Please close the open outer end of a crane rail, 3 m above the floor. The closure keeps dirt and fingers out of the trolley's channel. It must come off with a common key, because the trolley is taken out that way.

The rail's end face is 110 mm high and 69.6 mm wide. Counted from the middle of its lower edge, it has two M5 threads, 17 mm to each side and 96 mm up. The channel and its 32 mm slot open downward through the same face. A separate stop holds the trolley, so nothing strikes the closure. The rail is plain aluminium and the hall is dry. We build 100 cranes a year.

Nothing loads this piece, so a flat plate does the job. It has the rail's own outline, 110 x 69.6 mm, and covers channel and slot together without standing proud. The corners are rounded to 2 mm for the hands that fit it.

With both screws near the top, the lower part hangs free over 96 mm. At 3 mm thick it stays flat there without a third screw. The two holes are 5.5 mm, which lets the edges be lined up with the rail before tightening.

Aluminium 5052-H32 matches the rail and needs no coating in a dry hall. Laser cutting makes outline and holes in one go and needs no tool at 100 a year; the piece is then tumbled to take off the burr.

CAD program (CadQuery, mm):

```python
"""Rail cap."""

import cadquery as cq

CLEAR = {3: 3.4, 4: 4.5, 5: 5.5, 6: 6.6, 8: 9, 10: 11, 12: 13, 16: 18}
UPRIGHT_W = 70
RAIL_W = UPRIGHT_W - 0.4
RAIL_H = 110
RAIL_CAP_T, RAIL_CAP_SCREWS = 3, ((-17, 96), (17, 96))

cap = (
    cq.Workplane("XY")
    .box(RAIL_W, RAIL_H, RAIL_CAP_T, centered=(True, False, False))
    .edges("|Z")
    .fillet(2)
    .cut(
        cq.Workplane("XY")
        .pushPoints(RAIL_CAP_SCREWS)
        .circle(CLEAR[5] / 2)
        .extrude(RAIL_CAP_T)
    )
)

result = cap
```
